A removable side panel closes the electronics bay of a drone and carries a radio, an antenna and a push button. The opening is 46 mm high between two decks and 208 mm long between two round posts; the panel's outer face lies flush with walls 94 mm from the body's centreline. From the middle of the opening, with x toward the tail, the decks have 3.4 mm holes at x = ±30 and ±88, 8.5 mm in from that face. The radio weighs 68 g and has two M3 threads at x = ±17.5, 12 mm below mid-height. The antenna's 6.35 mm threaded jack sits at x = -88, 12 mm above mid-height, and the 7 mm button at x = 67, 10 mm above. In a hard landing all of it feels 18 g. The panel comes off for service, outdoors at times. Thirty are made a year.

At 18 g the radio pulls with only 12 N, so handling and fit decide this piece.

It is a channel, laser cut and bent from 1.21 mm 5052, which takes a bend of 1.3 mm inside radius. The two flanges turn inward along the decks and hold M3 clinch nuts in 4.2 mm holes. The screws then go in through the decks from above and below, and nobody has to hold a nut inside the bay.

The flanges are 14 mm deep. This sets the nuts clear of the bend and leaves 5.5 mm from their axes to the edge.

The panel is 45.6 mm high, 0.4 mm less than the gap, and 207 mm long, about 0.5 mm clear of each post, so it slides in between fixed decks. The flanges' corners are cut by 3 mm as a lead-in. Holes of 3.4, 6.7 and 7.3 mm take the radio's screws, the jack and the button.

CAD program (FreeCAD, mm):

```python
"""Left panel. x runs toward the tail and y upward, both from the middle of the opening; z = 0 is the web's inner face, and z points outward.
ARM_Z is the height of that middle on the drone."""

import FreeCAD as App
import Part
from FreeCAD import Vector

ARM_Z = 340
CLEAR = {2.5: 2.9, 3: 3.4, 4: 4.5, 5: 5.5}  # clearance holes
CLINCH_D = 4.2
GAP = 46  # between the decks
WALL_Y = 94
PANEL_L, PANEL_T, PANEL_FLANGE, PANEL_BEND_R = 207, 1.21, 14, 1.3  # the side panels come out
PANEL_H, PANEL_LEAD_IN, PANEL_SCREW_X, PANEL_SCREW_Y = GAP - 0.4, 3, (30, 88), 85.5
UNIT_SCREW_X, UNIT_SCREW_Z = 17.5, 328
BUTTON_X = 67
BUTTON_Z = 350
BUTTON_HOLE = 7.3
SMA_HOLE = 6.7
WHIP_X = -88
WHIP_Z = 352
PANEL = (PANEL_L, PANEL_H, PANEL_T, PANEL_BEND_R, PANEL_FLANGE, PANEL_LEAD_IN)
RIGHT_CUTS = [([(k * UNIT_SCREW_X, UNIT_SCREW_Z - ARM_Z) for k in (-1, 1)], CLEAR[3])]
LEFT_CUTS = [*RIGHT_CUTS, ([(WHIP_X, WHIP_Z - ARM_Z)], SMA_HOLE), ([(BUTTON_X, BUTTON_Z - ARM_Z)], BUTTON_HOLE)]
PANEL_SEATS = [(k * x, WALL_Y - PANEL_SCREW_Y, CLINCH_D) for x in PANEL_SCREW_X for k in (-1, 1)]


def in_flanges(size, seats):
    """Each seat on the inside of each flange, with the direction outward, and its hole's size."""
    high, t = size[1:3]
    return [(Vector(x, k * (high / 2 - t), t - inward), Vector(0, k, 0), d) for k in (-1, 1) for x, inward, d in seats]


def rounded_block(long, wide, bottom, top, radius):
    """A block along x, with its two long top edges rounded."""
    block = Part.makeBox(long, wide, top - bottom, Vector(-long / 2, -wide / 2, bottom))
    edges = [e for e in block.Edges if e.BoundBox.ZMin > top - 0.01 and e.BoundBox.YLength < 0.01]
    return block.makeFillet(radius, edges)


size = PANEL
cuts = LEFT_CUTS
seats = PANEL_SEATS

long, high, t, radius, flange, corner = size
sheet = rounded_block(long, high, t - flange, t, radius + t)
sheet = sheet.cut(rounded_block(long, high - 2 * t, t - flange, 0, radius))

# lead-in at the ends of the flanges' free edges
ends = [e for e in sheet.Edges if e.BoundBox.ZMax < t - flange + 0.01 and e.BoundBox.XLength < 0.01]
sheet = sheet.makeChamfer(corner, ends)

holes = [Part.makeCylinder(d / 2, t, Vector(x, y, 0)) for places, d in cuts for x, y in places]
holes += [Part.makeCylinder(d / 2, t, seat, outward) for seat, outward, d in in_flanges(size, seats)]

result = sheet.cut(holes)
Part.show(result)
```
